- Two a year, for the left hip of a walking robot. The part joins the leg's neck to the rear hip pin and takes the push rod that swings the leg sideways.
- Datum: the roll axis at the neck's middle; x outboard, y back, z up, in mm.
- Neck: mounting face at y = 25, below the axis. Two 2.5 dowels stand 1.5 out of it at z = -25 and -39. Four M2 screws at z = -28 and -38, x = ±3.25.
- Hinge pin: 4.97 in diameter, on the axis from y = 20.6 to 31.4, with a locking groove centred at y = 28.5. The fixed bearing's flange ends at y = 20.55.
- Push rod: pivots on a shoulder screw with an M3 thread, at x = -9.9, z = 34.6. The screw's shoulder seats at y = 26.1, with the rod in front.
- Load: up to 425 N in the rod and 10.7 N m about the axis, when the motor stalls on a stop.
- Swing: 26° each way. Dry, indoors.

The neck's mounting face, the hinge pin and the rod's seat lie at three depths, so a flat plate will not do. The lever is milled from 6061-T6 with its boss up, then faced on the back.

Below the axis it is a strap 12 mm wide and 5 mm thick, with two blind dowel holes that take the turning load and four clearance holes for the screws. A 10 mm boss reaches forward along the pin and stops 0.5 mm short of the bearing's flange. An M2.5 set screw enters from the outboard side, into the pin's groove.

The arm reaches 36 mm from the axis to an M3 thread. Its front is set back to y = 26.1, where the rod's screw seats, and a 1.2 mm pad on the back restores its thickness to 5.1 mm. Just above the hub the arm is about 11 mm wide. At stall it sees some 8.8 N m there, or about 85 MPa, well inside the alloy's strength.

The model, in build123d:

```python
"""Roll lever left. The hip's rear strap, with an arm for the push rod."""

import math
from collections import namedtuple
from build123d import *

M25 = 2.5
M3 = 3
M2_CLEAR = 2.4
LEAD_IN = 0.3
GRIP = 0.02
DOWEL_D, DOWEL_L, REAM_RUN_ON = 2.5, 8, 0.6      # ISO 2338
DOWEL_SLIP = DOWEL_D + GRIP
SERVO_CASE = 34.3
HORN_Z = 38.1
HORN_T = 3.8
HORN_FACE = HORN_Z + HORN_T
Linkage = namedtuple("Linkage", "horn lever angle rod ratio")
HIP_ROLL_LINK = Linkage("Short horn", 36, 106, 20.5, 2.96)
PIN_SHOULDER = 1.7
LEVER_FACE = HORN_FACE + PIN_SHOULDER
BUSH_FLANGE = 0.75
STRAP_W, STRAP_T, STRAP_L, STRAP_ROWS, STRAP_GAUGE = 12, 5, 42, (28, 38), 6.5
BOSS_D = 10
SET_SCREW_Z = 7.5
SPACER_T = 5
STRAP_DOWELS = ((25, 0), (39, 0))
DOWEL_PROUD = (DOWEL_L - SPACER_T) / 2
FLANGE_T = 3.8
HINGE_PIN_D = 5
HINGE_PIN_PLAY = 0.03
HINGE_SHOULDER = BUSH_FLANGE + HINGE_PIN_PLAY      # a pin is set on a feeler, clear of its bush's flange
HINGE_GROOVE_Z = SPACER_T + SET_SCREW_Z - FLANGE_T - HINGE_SHOULDER
HIP_FACE_T, BACK_PLATE_T, SERVO_GAP = 2, 3, 0.5
ROLL_ARM_PAD = 1.2
TUBE_D = 40
HALF_D = TUBE_D / 2
HIP_FLOOR = HIP_FACE_T - HALF_D
ROLL_SERVO_Y = HIP_FLOOR + SERVO_GAP              # the hip roll servo hangs on the back plate, clear of the housing
HIP_BACK = ROLL_SERVO_Y + SERVO_CASE
X, Y, Z = Vector(1, 0, 0), Vector(0, 1, 0), Vector(0, 0, 1)
BELOW = (Align.CENTER, Align.CENTER, Align.MAX)


def polar(r, degrees):
    return r * math.cos(math.radians(degrees)), r * math.sin(math.radians(degrees))


def front(y):
    """Sketch plane across y, drawn in (x, z); it extrudes toward -y."""
    return Plane.XZ.offset(-y)


def outline(*points, mode=Mode.ADD):
    """A polygon in the current sketch; a third number rounds that corner."""
    corners = [Vector(p[0], p[1]) for p in points]
    face = Face(Wire.make_polygon(corners))
    for p, corner in zip(points, corners):
        if len(p) == 3:
            face = face.fillet_2d(p[2], [face.vertices().sort_by_distance(corner)[0]])
    add(face if face.normal_at().Z > 0 else -face, mode=mode)


def lobes(*circles):
    """Circles (x, y, r), listed anticlockwise, with the tangents between them."""
    touch = []
    for (x0, y0, r0), (x1, y1, r1) in zip(circles, circles[1:] + circles[:1]):
        lean = math.degrees(math.atan2(y1 - y0, x1 - x0) - math.acos((r0 - r1) / math.hypot(x1 - x0, y1 - y0)))
        touch += [Vector(x0, y0) + Vector(polar(r0, lean)), Vector(x1, y1) + Vector(polar(r1, lean))]
    outline(*[(p.X, p.Y) for p in touch])
    for x, y, r in circles:
        with Locations((x, y)):
            Circle(r)


def holes(points, out, d, depth, sink=0):
    """Holes from points on a face that looks along `out`, with a 90 degree sink of that diameter."""
    with Locations(*[Plane(origin=p, z_dir=out).location for p in points]):
        Cylinder(d / 2, depth, align=BELOW, mode=Mode.SUBTRACT)
        if sink:
            Cone(d / 2, sink / 2, (sink - d) / 2, align=BELOW, mode=Mode.SUBTRACT)


def blind_dowels(points, out, d, depth):
    """Blind reamed holes, with the drill's run-on under them."""
    holes(points, out, d, depth)
    holes(points, out, round(d - 0.2, 1), depth + REAM_RUN_ON)


def seat(point, out, d, depth):
    """A reamed seat with its lead-in."""
    holes([point], out, d, depth, d + 2 * LEAD_IN)


def strap_holes():
    return [(row, i * STRAP_GAUGE / 2) for row in STRAP_ROWS for i in (-1, 1)]


def on_wall(centre, out, along, points):
    """A hole pattern laid on a wall, its first number along `along`."""
    return [Vector(centre) + along * a + out.cross(along) * b for a, b in points]


ROLL_ARM_Y = ROLL_SERVO_Y + LEVER_FACE
REAR_PIN_Y = HIP_BACK + BACK_PLATE_T + HINGE_SHOULDER
REAR_SET_SCREW_Y = REAR_PIN_Y + HINGE_GROOVE_Z

inner, outer, arm = HALF_D + SPACER_T, HALF_D + SPACER_T + STRAP_T, ROLL_ARM_Y
tip = polar(HIP_ROLL_LINK.lever, HIP_ROLL_LINK.angle)
with BuildPart() as lever:
    with BuildSketch(front(outer)):
        lobes((0, 0, STRAP_W / 2), (*tip, 3.7))
    extrude(amount=outer - arm)
    with BuildSketch(front(outer)):
        outline((-STRAP_W / 2, -STRAP_L), (STRAP_W / 2, -STRAP_L), (STRAP_W / 2, 0), (-STRAP_W / 2, 0))
        Circle(STRAP_W / 2)
    extrude(amount=STRAP_T)
    with BuildSketch(front(inner)):
        Circle(BOSS_D / 2)
    extrude(amount=inner - REAR_PIN_Y - 0.5)
    with BuildSketch(front(outer)):
        lobes((0, 0, STRAP_W / 2), (*tip, 3.7))
    extrude(amount=-ROLL_ARM_PAD)
    seat((0, outer + ROLL_ARM_PAD, 0), Y, HINGE_PIN_D, outer)
    blind_dowels(on_wall((0, inner, 0), Y, -Z, STRAP_DOWELS), -Y, DOWEL_SLIP, DOWEL_PROUD + LEAD_IN)
    holes(on_wall((0, outer, 0), Y, -Z, strap_holes()), Y, M2_CLEAR, STRAP_T)
    holes([(tip[0], outer + ROLL_ARM_PAD, tip[1])], Y, M3, STRAP_T + ROLL_ARM_PAD)
    holes([(STRAP_W / 2 + 1, REAR_SET_SCREW_Y, 0)], X, M25, STRAP_W / 2 + 1)

result = lever.part
```
